- Job: joins a pallet vehicle's frame to the swivel of one wheel unit. Four per vehicle, 240 a year.
- Datum: swivel axis; v points inward, u sideways.
- Above: a frame tube over v 85 to 165; a side beam with M8 threads at u ±165, v −69.
- Below: a 114 mm boss with a 69.6 mm spigot, 12 mm high, and ten M5 screws on a 97 mm circle, put in from above.
- Also below: a bumper plate, M8 at u ±60 and ±170, v −108; on two pads, a guard, M8 at u 182, v 38.
- Front and rear pads are mirror images about the vehicle's middle.
- On two of the four wheel units a lug, 36 mm wide, at radius 88 to 102, on the +u side in mid-swing, must stop at 30° each way.
- A bumper tube starts at v −135.
- Load: 7 kN upward at the wheel. With a lug, the wheel stands on the swivel axis; the other two units are castors, whose wheel stands 60 mm off it and turns all round. All four boss faces must lie in one plane on a welded frame.

The tube holds the pad, and the swivel stands 85 mm outside it. A castor's wheel can push up another 60 mm farther out. If the side beam takes nothing, that is 7,000 × 0.145 = 1,015 N m at the tube's edge. Spread at 45° from the 114 mm boss, it bends 284 mm of the pad's width, where 12 mm of S235 sees 149 MPa. The yield is 235 MPa, which leaves room for the slot and for machining round the boss.

The outline, 400 × 285 mm, is laser-cut and welded to the tube. Welding pulls the frame, so a 120 mm circle is then spot-faced 1 mm deep, wide enough for the boss below and the screw heads above.

Both faces get this circle and the M8 threads run right through, so one part serves front and rear when turned over. An arc slot from radius 86 to 104 lets the lug pass, and its ends stop it at 30°. The 70 mm bore locates the spigot.

CAD program (FreeCAD, mm):

```python
"""Swivel pad. About its swivel's axis, as at the front; turned over for the rear."""

import math
import FreeCAD as App
import Part
from FreeCAD import Vector

BASE = 570  # deck's middle to a swivel
SWING = 30  # each way, at the carriages; the outriggers turn all round
DECK = 700  # half the deck, both ways
PLATE = 12
CLEAR = {3: 3.4, 4: 4.5, 5: 5.5, 6: 6.6, 8: 9, 10: 11, 12: 13.5, 14: 15.5, 16: 16.5}
SLEW_INNER_PCD = 97
SLEW_SCREWS = 10
BOSS_PAD_D = 70
STOP_W = 36
STOP_R = (86, 104)
PAD_X = 200
PAD_FACE_D, PAD_FACE = 120, 1  # the four pads are spot-faced to one plane after welding
GUARD_HANGER_BOLT = (182, 38)
TUBE_W = 80
TUBE_Y = 445
TUBE_IN = TUBE_Y - TUBE_W / 2
BEAM_BOLT = (165, DECK - 61)
BUMPER_BOLT_X = (60, 170)
BUMPER_BOLT_Y = DECK - 22
Z = Vector(0, 0, 1)
BOTH = (-1, 1)


def circle_of(diameter, count):
    return [(diameter / 2 * math.cos(2 * math.pi * k / count), diameter / 2 * math.sin(2 * math.pi * k / count)) for k in range(count)]


def block(xs, ys, zs, r):
    box = Part.makeBox(xs[1] - xs[0], ys[1] - ys[0], zs[1] - zs[0], Vector(xs[0], ys[0], zs[0]))
    return box.makeFillet(r, [e for e in box.Edges if e.BoundBox.ZLength > (zs[1] - zs[0]) / 2])


def rods(d, points, way, length):
    return [Part.makeCylinder(d / 2, length, Vector(*p), way) for p in points]


def on_circle(r, angle):
    return Vector(r * math.cos(angle), r * math.sin(angle), -PLATE / 2)


faced = BOTH

pad = block((-PAD_X, PAD_X), (BASE - DECK, BASE - TUBE_IN - 10), (-PLATE / 2, PLATE / 2), 6)
holes = rods(BOSS_PAD_D, [(0, 0, -PLATE / 2)], Z, PLATE)
for s in faced:
    holes += rods(PAD_FACE_D, [(0, 0, s * PLATE / 2)], Z * -s, PAD_FACE)
holes += rods(CLEAR[5], [(u, v, -PLATE / 2) for u, v in circle_of(SLEW_INNER_PCD, SLEW_SCREWS)], Z, PLATE)
holes += rods(CLEAR[8], [(s * BEAM_BOLT[0], BASE - BEAM_BOLT[1], -PLATE / 2) for s in BOTH], Z, PLATE)
holes += rods(8, [(s * u, BASE - BUMPER_BOLT_Y, -PLATE / 2) for s in BOTH for u in BUMPER_BOLT_X] + [(*GUARD_HANGER_BOLT, -PLATE / 2)], Z, PLATE)
for hole in holes:
    pad = pad.cut(hole)

# the slot whose ends stop a carriage's swing
# each end is a line at SWING to x, half of STOP_W off the axis
inner, outer = [math.radians(SWING) + math.asin(STOP_W / 2 / r) for r in STOP_R]
a, b = on_circle(STOP_R[0], -inner), on_circle(STOP_R[0], inner)
c, d = on_circle(STOP_R[1], outer), on_circle(STOP_R[1], -outer)
slot = Part.Wire([
    Part.Arc(a, on_circle(STOP_R[0], 0), b).toShape(),
    Part.LineSegment(b, c).toShape(),
    Part.Arc(c, on_circle(STOP_R[1], 0), d).toShape(),
    Part.LineSegment(d, a).toShape(),
])
pad = pad.cut(Part.Face(slot).extrude(Z * PLATE))

result = pad
Part.show(result)
```
